- Covers the roof and upper right side of a pump drawer, and ties them to its face.
- Datum: x and z from the face's lower left corner, y backwards from its rear side.
- Drawer tray: left wall's inner face at x = 17.5, up to z = 164, with 3.3 mm rivet holes at y = 20, 105 and 190, z = 155; right wall up to z = 72.5, outer face at x = 117.
- Pump: top at z = 160.
- Coupling plate at the rear: side flanges from y = 208 to 233, outer faces at x = 17.5 and 115.5; M3 threads in the right one at y = 216, z = 84 and 148.
- Face fixing: M4 at (124, 143).
- Lever: pivot at x = 110.5, y = 7; its claw sweeps a 17.5 mm radius through the right side, z = 76 to 81. The pivot screw's head reaches x = 115.5 and z = 87.6.
- The drawer passes a frame opening that ends at x = 117.6 and z = 165, with a notch to x = 131 between z = 134 and 152.
- Behind the frame, a fixed guide keeps the drawer level: it lies over the drawer's left edge as far as x = 29, from y = 12 to 240, with its underside at z = 164.5.
- 2,000 a year.

Between the pump's top at 160 mm and the guide at 164.5 mm there is room for sheet only. The hood is 1.5 mm galvanised steel, punched and folded, with its roof at z = 164.

On the left, a 16 mm leaf turns down inside the tray's wall and is riveted there. The coupling plate's flange uses the same space from y = 208, so roof and leaf stop at y = 205. The right side runs on to y = 233, outside the plate's other flange, and two countersunk screws hold it there.

A tab at the front turns out to x = 130, through the frame's notch, with a drawn M4 thread for the face.

The lever needs a gap in the right side. Cut back to y = 27 and up to z = 88, it clears the claw's sweep by 2.5 mm and the pivot screw's head by 0.4 mm.

The part in CadQuery (millimetres):

```python
"""Pump hood. Roof and right side of the drawer."""

import cadquery as cq

T = 1.5
BEND = 2 * T  # outer radius of a bend
SHEET_SINK = 5.5
TRAY_TOP = 164
TRAY_END = 233
HOOD_Z = 73
PUMP_TRAY_X = (16, 117)
PIVOT = (110.5, 7)
LEVER_Z = 76

HOOD_RIVETS = [(y, 155) for y in (20, 105, 190)]
HOOD_SCREWS = [(TRAY_END - 17, z) for z in (84, 148)]
HOOD_FACE_SCREW = (124, 143)

left, right = PUMP_TRAY_X[0] + T, PUMP_TRAY_X[1]

# Roof with its two folded sides
roof = (
    cq.Workplane("XZ", origin=(0, TRAY_END - 28, 0))
    .moveTo(right, HOOD_Z)
    .lineTo(right, TRAY_TOP - BEND)
    .tangentArcPoint((right - BEND, TRAY_TOP), relative=False)
    .lineTo(left + BEND, TRAY_TOP)
    .tangentArcPoint((left, TRAY_TOP - BEND), relative=False)
    .lineTo(left, 148)
    .lineTo(left + T, 148)
    .lineTo(left + T, TRAY_TOP - BEND)
    .tangentArcPoint((left + BEND, TRAY_TOP - T), relative=False)
    .lineTo(right - BEND, TRAY_TOP - T)
    .tangentArcPoint((right - T, TRAY_TOP - BEND), relative=False)
    .lineTo(right - T, HOOD_Z)
    .close()
    .extrude(TRAY_END - 28 - BEND)
)

side = cq.Workplane(origin=(right - T, BEND, HOOD_Z)).box(
    T, TRAY_END - BEND, TRAY_TOP - 2 * BEND - HOOD_Z, centered=False
)

# Front tab
tab = (
    cq.Workplane("XY", origin=(0, 0, 135))
    .moveTo(right - T, 8)
    .lineTo(right - T, BEND)
    .tangentArcPoint((right - T + BEND, 0), relative=False)
    .lineTo(130, 0)
    .lineTo(130, T)
    .lineTo(right - T + BEND, T)
    .tangentArcPoint((right, BEND), relative=False)
    .lineTo(right, 8)
    .close()
    .extrude(16)
)

claw_room = cq.Workplane(origin=(right - T, 0, HOOD_Z)).box(
    T, PIVOT[1] + 20, LEVER_Z + 12 - HOOD_Z, centered=False
)

hood = roof.union(side).union(tab).cut(claw_room)  # room for the claw

# Drawn, tapped collar in the front tab
front = cq.Workplane("XZ", origin=(HOOD_FACE_SCREW[0], 0, HOOD_FACE_SCREW[1]))
hood = hood.union(front.circle((4 + T) / 2).extrude(-(T + 1.3)))
hood = hood.cut(front.circle(4 / 2).extrude(-(T + 1.3)))

# Countersunk screws in the right side
hood = (
    hood.copyWorkplane(cq.Workplane("YZ", origin=(right, 0, 0)))
    .pushPoints(HOOD_SCREWS)
    .cskHole(3.3, SHEET_SINK, 90, depth=T)
)

# Rivets in the left side
rivets = (
    cq.Workplane("YZ", origin=(PUMP_TRAY_X[0], 0, 0))
    .pushPoints(HOOD_RIVETS)
    .circle(3.3 / 2)
    .extrude(2 * T)
)

result = hood.cut(rivets)
```
